While the switch is ON, this hook keeps a plug-in unit from being pulled off its busway. Quantity: 2,000 a year.

Take x from the face that the handle pushes, y from the box's back toward the busway, and z from its top wall. The handle's nose, at z = 20.5 to 23, pushes the hook 14 mm left, and up to 2.4 mm further at the handle's stop. It first touches at y = −39 and slides to y = −27. A spring returns the hook.

It slides on an 8 mm rod at y = −11, z = 20.5, and on a 6 mm rod at z = 32. A guide, welded to its left side near the front, steadies it.

The hook enters an opening in the busway housing at z = 42 and catches the edge on its left. That sheet's front is at y = 15, and it is up to 3.7 mm thick. A rail stands behind y = −2, with its top at z = 25. Expect pulls on the unit and knocks from above.

The handle pushes low down and the busway is caught high up, so I join an upright web to a flat hook with one bend. The blank is laser-cut from 2.5 mm S355 and zinc plated after the guide is welded on.

The web reaches forward to y = −42, 3 mm past the nose's first contact. Its holes are 8.3 and 6.3 mm, and the two rods keep it from turning.

The barb starts at y = 19.2, 0.5 mm behind the thickest sheet. It projects about 10 mm, less than the 14 mm stroke, so it can come fully clear when released. The end is slanted to lead it in.

The neck is 7.6 mm wide. With a pull at the barb's tip, 13.7 mm from the neck's middle, it yields at 355 / (13.7/24.3 + 1/19.1) = 576 N.

A heel on the web passes 0.6 mm above the rail. A knock above the heel lands there and does not bend the rods further. A knock on the hook's end, behind the heel, levers the rods up and can bend the flat. Beside the bend the flat is only 7.5 mm wide, and a load at the end, 47 mm away, makes it yield at 355 × 7.8 / 47 = 59 N. The heel does not touch the flat, so a load at the busway's front, 18.5 mm from the bend, also makes it yield, at 355 × 7.8 / 18.5 = 150 N. So neither the end nor the flat in front of the busway stands knocks. A stiff cover, fixed to the unit and clear of the sliding hook, must shield the flat as far as the busway for good, and a loose one must shield the end until the unit is hung.

CAD program (FreeCAD, mm):

```python
"""Busway hook."""

import math

import FreeCAD as App
import Part
from FreeCAD import Vector

PLATE = 2.5
RAIL_H = 25
RAIL_SEAT = 15
BUS_FLANGE = 3.2  # nominal thickness of the busway's sheet, which lies on the rail's edge
ROD_Y = -11
LOWER_ROD_Z = 20.5
UPPER_ROD_Z = 32
ROD_D = 8
ROD_NECK = 6
HOOK_TOP = 43
HOOK_FRONT = -42


def outline(*corners):
    """A polygon; a third number rounds that corner."""
    points = [Vector(c[0], c[1], 0) for c in corners]
    arcs, ends = [], []
    for i, corner in enumerate(corners):
        point = points[i]
        if len(corner) == 2:
            arcs.append(None)
            ends.append((point, point))
            continue
        radius = corner[2]
        back = (points[i - 1] - point).normalize()
        ahead = (points[(i + 1) % len(points)] - point).normalize()
        half = back.getAngle(ahead) / 2
        reach = radius / math.tan(half)
        start, end = point + back * reach, point + ahead * reach
        middle = point + (back + ahead).normalize() * (radius / math.sin(half) - radius)
        arcs.append(Part.Arc(start, middle, end).toShape())
        ends.append((start, end))

    edges = []
    for i, arc in enumerate(arcs):
        edges.append(Part.LineSegment(ends[i - 1][1], ends[i][0]).toShape())
        if arc:
            edges.append(arc)
    return Part.Face(Part.Wire(edges))


def hole(d, z):
    return Part.makeCylinder(d / 2, PLATE, Vector(-PLATE, ROD_Y, z), Vector(1, 0, 0))


level, barb = HOOK_TOP - PLATE, RAIL_SEAT + BUS_FLANGE + 1

# the bent sheet, drawn from the front
section = outline(
    (0, 12), (0, HOOK_TOP, 2 * PLATE), (-14, HOOK_TOP),
    (-14, level), (-PLATE, level, PLATE), (-PLATE, 12),
)
section.rotate(Vector(0, 0, 0), Vector(1, 0, 0), 90)
section.translate(Vector(0, -3.5, 0))
sheet = section.extrude(Vector(0, HOOK_FRONT + 3.5, 0))

top = outline(
    (-14, -3.5), (-6.5, -3.5), (-6.5, -1), (3, -1, 1), (8.5, 14, 8), (9, 47, 5),
    (-5, 40, 2), (-9.5, barb, 0.5), (0.5, barb, 1), (0.5, 12, 2), (-14, 2, 2),
)
top.translate(Vector(0, 0, level))
top = top.extrude(Vector(0, 0, PLATE))

# a knock on the hook goes through this heel into the rail
heel = Part.Face(Part.makePolygon([
    Vector(0, ROD_Y, RAIL_H + 0.6),
    Vector(0, 10, RAIL_H + 0.6),
    Vector(0, 10, 29.5),
    Vector(0, 2, 32.5),
    Vector(0, ROD_Y, 32.5),
    Vector(0, ROD_Y, RAIL_H + 0.6),
])).extrude(Vector(-PLATE, 0, 0))

hook = sheet.multiFuse([top, heel]).removeSplitter()
hook = hook.cut(hole(ROD_D + 0.3, LOWER_ROD_Z))
hook = hook.cut(hole(ROD_NECK + 0.3, UPPER_ROD_Z))

result = hook.removeSplitter()
Part.show(result)
```
